Two propellers on one side of a small quadcopter need a cover that keeps walls and ceilings off the blades. Measured from the aircraft's centre, the propellers turn at (83, ±70) mm, are 127 mm across, and have 11 mm cap nuts that rise through the cover's level. The cover rests on 7 mm posts, tapped M4, at (132.5, ±20.5), (132.5, ±119.5), (32.5, ±122.5), (23, ±141) and (48.5, 0); a top deck lies on it at the last five, its edge running 66.5 mm from each propeller axis. At the tail an upright plate, its outer face at x = 18 from y = 107 to 137, also rises through the cover's level and must stay clear. It must take a 50 N knock from the side without a lasting bend, block little air and add few grams, at 600 pieces a year.

Air must pass, so the cover is an open frame: two joined rings, 145 mm outside and 129 mm inside, with 8 mm braces crossing at 45 degrees over each propeller. The quarter of each ring toward the fuselage is left out, because the deck's edge closes it.

On the side, the ring spans 99 mm between posts. As a fixed beam under 50 N it sees 619 N mm, and about 47 MPa at a section modulus of 13 mm³. 7075-T6 yields at about 500 MPa, so 2 mm sheet can be pocketed from below to 0.5 mm floors and 0.8 mm rims. Posts and hubs keep full thickness.

A 13 mm hole leaves 1 mm round each nut. Four 3 mm holes surround it. The shape is symmetrical fore and aft, so the same piece, turned round, fits the other side. It is milled in two set-ups and anodised.

The model, in CadQuery:

```python
"""Guard. Covers the two propellers of one side; the other side's is the same plate, turned round."""

from math import acos, atan2, cos, degrees, dist, hypot, radians, sin, sqrt
import cadquery as cq

MOTOR_X, MOTOR_Y = 83, 70
GUARD_T = 2
RING_OUT_R, RING_IN_R = 72.5, 64.5
RING_POST_R = 70
LUG_R = 6
WAIST_POST_X = 48.5
INNER_POST, END_POST = (32.5, 122.5), (23, 141)
END_Y = 148
TAB_X = 32
M4_CLEAR = 4.3
VENT_R = 1.6
BLEND_R = 10
SIDE_NOTCH_R = 4
BRACE_W, HUB_W, HUB_HOLE_D = 8, 20, 13
HUB_PCD, HUB_BOLT_D, HUB_BOSS_R = 19, 3, 3.4  # four empty holes round the propeller nut
GUARD_TAB_X, GUARD_WEB_X = 18.5, 28  # inner edges under the deck
POCKET_FLOOR, POCKET_RIM, POCKET_R, POCKET_LEAST = 0.5, 0.8, 1.6, 3  # the last is the least area that the cutter's centre is sent into
LAND_R = 4.3
LUG_LAND_R = 6
HUB_LAND_R = 8
BEAM_W = 6
BEAM_X = 58
STAY_W = 2
STAY_END = (39, 114)
LOBE_RIB = (22, 13)
SIDES = (1, -1)


def polar(r, angle):
    return r * cos(radians(angle)), r * sin(radians(angle))


def quartered(*points):
    """The points and their mirror images about both axes."""
    return list(dict.fromkeys((sx * x, sy * y) for x, y in points for sx in SIDES for sy in SIDES))


RING_POSTS = quartered(*[(MOTOR_X + x, MOTOR_Y + y) for x, y in (polar(RING_POST_R, 45), polar(RING_POST_R, -45))])
END_POSTS, WAIST_POSTS = quartered(END_POST, INNER_POST), quartered((WAIST_POST_X, 0))
POSTS, DECK_POSTS = RING_POSTS + END_POSTS, END_POSTS + WAIST_POSTS
HUB_BOLTS = [(MOTOR_X + dx, s * MOTOR_Y + dy) for s in SIDES for dx, dy in (polar(HUB_PCD / 2, a) for a in range(0, 360, 90))]
WAIST_POST = WAIST_POSTS[0]
WAIST_BEAM, LOBE_STAY = (BEAM_W, WAIST_POST, (BEAM_X, 0)), (POCKET_RIM, WAIST_POST, LOBE_RIB)


def around(r, angle):
    """A point about the upper motor."""
    x, y = polar(r, angle)
    return MOTOR_X + x, MOTOR_Y + y


def stands_at(edge, places):
    c = edge.Center()
    return any(dist((c.x, abs(c.y)), place) < 0.1 for place in places)


def prism(wires):
    return cq.Workplane("XY").add(wires).toPending().extrude(GUARD_T - POCKET_FLOOR)


def in_order(wire):
    """The edges of a closed wire one after another, each with the parameters of its start and end."""
    rest = wire.Edges()
    run = [(rest.pop(0), 0, 1)]
    while rest:
        edge, _, b = run[-1]
        end = edge.positionAt(b)
        _, i, a = min(((e.positionAt(t) - end).Length, i, t) for i, e in enumerate(rest) for t in (0, 1))
        run.append((rest.pop(i), a, 1 - a))
    return run


def cutter_path(wire, r, least=0.005):
    """What a cutter of radius r clears when its centre runs along a closed wire of lines and arcs."""
    run = in_order(wire)
    points = [edge.positionAt(a + (b - a) * i / 20) for edge, a, b in run for i in range(20)]
    area = sum(p.x * q.y - q.x * p.y for p, q in zip(points, points[1:] + points[:1]))
    side = r if area > 0 else -r

    def outside(edge, a, b, t):
        p, way = edge.positionAt(t), edge.tangentAt(t) * (side * (b - a))
        return p.x + way.y, p.y - way.x

    start = here = outside(*run[0], run[0][1])
    path = cq.Workplane("XY").moveTo(*start)
    for (edge, a, b), following in zip(run, run[1:] + run[:1]):
        end = outside(edge, a, b, b)
        if dist(end, start) < least:
            end = start
        if dist(here, end) > least:
            if edge.geomType() == "LINE":
                path = path.lineTo(*end)
            else:
                path = path.threePointArc(outside(edge, a, b, 0.5), end)
            here = end
        # round the corner
        beyond = outside(*following, following[1])
        if dist(here, beyond) > least:
            corner = edge.positionAt(b)
            dx, dy = (here[0] + beyond[0]) / 2 - corner.x, (here[1] + beyond[1]) / 2 - corner.y
            k = r / hypot(dx, dy)
            path = path.threePointArc((corner.x + k * dx, corner.y + k * dy), beyond)
            here = beyond
    return path.close()


def pockets(outline, lands, ribs):
    """All of the outline but its rims, the lands (radius, places) and the ribs (width, from, to), which stand on both sides."""
    margin = POCKET_RIM + POCKET_R
    depth = GUARD_T - POCKET_FLOOR
    core = prism(outline.outerWire().offset2D(-margin))
    core = core.cut(prism([w for window in outline.innerWires() for w in window.offset2D(margin)]))
    for radius, places in lands:
        core = core.cut(cq.Workplane("XY").pushPoints(places).circle(radius + POCKET_R).extrude(depth))
    for width, (x0, y0), (x1, y1) in ribs:
        slot_w = width + 2 * POCKET_R
        length = dist((x0, y0), (x1, y1)) + slot_w
        for s in SIDES:
            angle = degrees(atan2(s * (y1 - y0), x1 - x0))
            rib = (
                cq.Workplane("XY")
                .pushPoints([((x0 + x1) / 2, s * (y0 + y1) / 2)])
                .slot2D(length, slot_w, angle)
                .extrude(depth)
            )
            core = core.cut(rib)
    floors = [f for f in core.faces("<Z").vals() if f.Area() > POCKET_LEAST]
    return [cutter_path(f.outerWire(), POCKET_R).extrude(depth) for f in floors]


centres = [(MOTOR_X, s * MOTOR_Y) for s in SIDES]
apex = BRACE_W / sqrt(2)
hub_x, hub_y = (HUB_W + BRACE_W) / 2 / sqrt(2), (HUB_W - BRACE_W) / 2 / sqrt(2)  # where the hub meets the braces
hub_tip = (MOTOR_X - HUB_W / sqrt(2), MOTOR_Y)
tab_root = (TAB_X, MOTOR_Y + sqrt(RING_OUT_R**2 - (MOTOR_X - TAB_X) ** 2))
side_notch = (MOTOR_X + sqrt(RING_OUT_R**2 - MOTOR_Y**2), 0)
# half the angle that a lug takes up on the ring
lug_a = degrees(acos((RING_POST_R**2 + RING_OUT_R**2 - LUG_R**2) / (2 * RING_POST_R * RING_OUT_R)))

# outline, one half and its mirror image
guard = (
    cq.Workplane("XY")
    .moveTo(GUARD_WEB_X, 0)
    .lineTo(GUARD_WEB_X, MOTOR_Y - (MOTOR_X - apex - GUARD_WEB_X))
    .lineTo(MOTOR_X - hub_x, MOTOR_Y - hub_y)
    .lineTo(*hub_tip)
    .lineTo(MOTOR_X - hub_x, MOTOR_Y + hub_y)
    .lineTo(GUARD_TAB_X, MOTOR_Y + (MOTOR_X - apex - GUARD_TAB_X))
    .lineTo(GUARD_TAB_X, END_Y)
    .lineTo(TAB_X, END_Y)
    .lineTo(*tab_root)
    .threePointArc(around(RING_OUT_R, 90), around(RING_OUT_R, 45 + lug_a))
    .threePointArc(around(RING_POST_R + LUG_R, 45), around(RING_OUT_R, 45 - lug_a))
    .threePointArc(around(RING_OUT_R, 0), around(RING_OUT_R, -45 + lug_a))
    .threePointArc(around(RING_POST_R + LUG_R, -45), around(RING_OUT_R, -45 - lug_a))
    .threePointArc(around(RING_OUT_R, -60), side_notch)
    .close()
    .extrude(GUARD_T)
    .mirror("XZ", union=True)
)
guard = (
    guard.edges("|Z").filter(lambda e: not stands_at(e, [side_notch, tab_root, hub_tip])).fillet(VENT_R)
    .edges("|Z").filter(lambda e: stands_at(e, [side_notch])).fillet(SIDE_NOTCH_R)
    .edges("|Z").filter(lambda e: stands_at(e, [tab_root])).fillet(BLEND_R)
    .edges("|Z").filter(lambda e: stands_at(e, [hub_tip])).fillet(HUB_BOSS_R)
)

# windows between the braces
brace_end = sqrt(RING_IN_R**2 - (BRACE_W / 2) ** 2)
window = (
    cq.Workplane("XY")
    .moveTo(HUB_W / 2, BRACE_W / 2)
    .lineTo(brace_end, BRACE_W / 2)
    .threePointArc(polar(RING_IN_R, 45), (BRACE_W / 2, brace_end))
    .lineTo(BRACE_W / 2, HUB_W / 2)
    .lineTo(HUB_W / 2, HUB_W / 2)
    .close()
    .extrude(GUARD_T)
    .edges("|Z").filter(lambda e: abs(e.Center().x - e.Center().y) > 1).fillet(VENT_R)
    .edges("|Z").filter(lambda e: abs(e.Center().x - e.Center().y) < 0.1).fillet(HUB_BOSS_R)
)
for x, y in centres:
    for angle in (-135, -45, 45):
        guard = guard.cut(window.rotate((0, 0, 0), (0, 0, 1), angle).translate((x, y, 0)))

lands = [(LUG_LAND_R, RING_POSTS), (LAND_R, DECK_POSTS), (HUB_LAND_R, centres), (HUB_BOLT_D / 2 + POCKET_RIM, HUB_BOLTS)]
for pocket in pockets(guard.faces("<Z").val(), lands, [WAIST_BEAM, LOBE_STAY, (STAY_W, INNER_POST, STAY_END)]):
    guard = guard.cut(pocket)

for diameter, places in (
    (M4_CLEAR, [p for p in POSTS + WAIST_POSTS if p[0] > 0]),
    (HUB_HOLE_D, centres),
    (HUB_BOLT_D, HUB_BOLTS),
):
    guard = guard.cut(cq.Workplane("XY").pushPoints(places).circle(diameter / 2).extrude(GUARD_T))

result = guard
```
